This is the lid of the low-voltage box at the top front of a switchgear panel, indoors, 500 a year. Datum: panel middle, frame front, floor.

It lies on the side walls' top flanges at z 2217.7 and is held by M8 at x ±380, y 20, 100 and 300. A box for the control buses stands on it and shares those bolts. Two bus supports are screwed down through that box with M5 at x ±300, y 63 and 282; the fitter drives them from above, and nobody should have to hold nuts through the doorway meanwhile. Wires pass at x 200, y 315 through a grommet for a 40 mm hole.

In front, the door posts end at z 2172, and the gap above the doorway has to be closed. At the rear the walls' flanges end at y 410; cover that joint too. The panel is 800 wide and stands against neighbours. Fitters handle the edges.

The lid, the strip over the doorway and the rear lap can be one piece with two bends. I use 2.28 mm galvanised sheet, laser-cut and folded.

The front edge turns down 47 mm to z 2173, 1 mm above the posts, and closes the gap over the doorway. The rear edge turns down 20 mm outside the wall flanges, so the joint is lapped and not butted. The sides stay flat, because the walls' own flanges already close them. At 796 wide the sheet keeps 2 mm inside the panel's width on each side.

The four M5 positions get Ø6.4 holes for clinch nuts, so that nobody has to hold a nut below. The M8 holes are plain Ø9. The outer cut edges are broken by 0.25 mm for the fitters' hands.

CAD program (FreeCAD, mm):

```python
"""LV roof."""

import math
import FreeCAD as App
import Part
from FreeCAD import Vector


def grid(us, vs):
    return [(u, v) for u in us for v in vs]


def both(half, middle=0):
    return (middle - half, middle + half)


SHEET = 2.28
PLATE = 3.04
CLEAR = {3: 3.4, 4: 4.5, 5: 5.5, 6: 6.6, 8: 9, 10: 11, 12: 13.5}
CLINCH_HOLE = {4: 5.4, 5: 6.4, 8: 10.5, 10: 14}
EDGE_BREAK = 0.25
LONG_EDGE = 55
LEFT, RIGHT = -1, 1
LV_TOP = 2220
LV_DEPTH = 410
FLANGE_BOLT_X = 380
POST_EDGE = {LEFT: 398, RIGHT: 384}
HEAD_Z = 2173
GROMMET_HOLE = 40
TOP_HOLE = (200, 315)
TOP_BOLT_Y, TITLE_BOLT_Y = (100, 300), 20
CONTROL_BUS_Y = range(85, 261, 25)
BUS_SUPPORT_X = both(300)
BUS_SUPPORT_Y = (CONTROL_BUS_Y[0] - 22, CONTROL_BUS_Y[-1] + 22)
BUS_SUPPORT_SCREWS = grid(BUS_SUPPORT_X, BUS_SUPPORT_Y)


def pierce(shape, level, d, spots):
    """Holes through the sheet that has a face at this level."""
    return shape.cut([Part.makeCylinder(d / 2, 2 * (PLATE + 1), Vector(x, y, level - PLATE - 1))
                      for x, y in spots])


def bend(centre, side, radius):
    """A quarter arc from the flange on this side up to the top."""
    reach = radius * math.sqrt(0.5)
    return Part.Arc(centre + Vector(0, side * radius, 0),
                    centre + Vector(0, side * reach, reach),
                    centre + Vector(0, 0, radius)).toShape()


deburr = EDGE_BREAK

# Section across the roof, with a flange down at the front and at the back
x0, x1 = both(POST_EDGE[LEFT])
y0, y1 = 0, LV_DEPTH + SHEET
back_z = LV_TOP - 20
bend_z = LV_TOP - 2 * SHEET
front = Vector(x0, y0 + 2 * SHEET, bend_z)
back = Vector(x0, y1 - 2 * SHEET, bend_z)


def line(start, end):
    return Part.makeLine(Vector(x0, *start), Vector(x0, *end))


section = Part.Wire([
    line((y0, HEAD_Z), (y0, bend_z)),
    bend(front, -1, 2 * SHEET),
    line((front.y, LV_TOP), (back.y, LV_TOP)),
    bend(back, 1, 2 * SHEET),
    line((y1, bend_z), (y1, back_z)),
    line((y1, back_z), (y1 - SHEET, back_z)),
    line((y1 - SHEET, back_z), (y1 - SHEET, bend_z)),
    bend(back, 1, SHEET),
    line((back.y, LV_TOP - SHEET), (front.y, LV_TOP - SHEET)),
    bend(front, -1, SHEET),
    line((y0 + SHEET, bend_z), (y0 + SHEET, HEAD_Z)),
    line((y0 + SHEET, HEAD_Z), (y0, HEAD_Z)),
])
part = Part.Face(section).extrude(Vector(x1 - x0, 0, 0))

part = pierce(part, LV_TOP, CLEAR[8], grid(both(FLANGE_BOLT_X), (TITLE_BOLT_Y, *TOP_BOLT_Y)))
part = pierce(part, LV_TOP, GROMMET_HOLE, [TOP_HOLE])
part = pierce(part, LV_TOP, CLINCH_HOLE[5], BUS_SUPPORT_SCREWS)

# The long cut edges: the ends of the sheet (on round the bends), the flange tips and the grommet hole.
# The full-width lines above the tips are only where the bends run out.
cut_edges = [e for e in part.Edges
             if e.Length > LONG_EDGE
             and (e.Length < x1 - x0 - 1 or e.CenterOfMass.z < back_z + 1)]
part = part.makeChamfer(deburr, cut_edges)

result = part
Part.show(result)
```
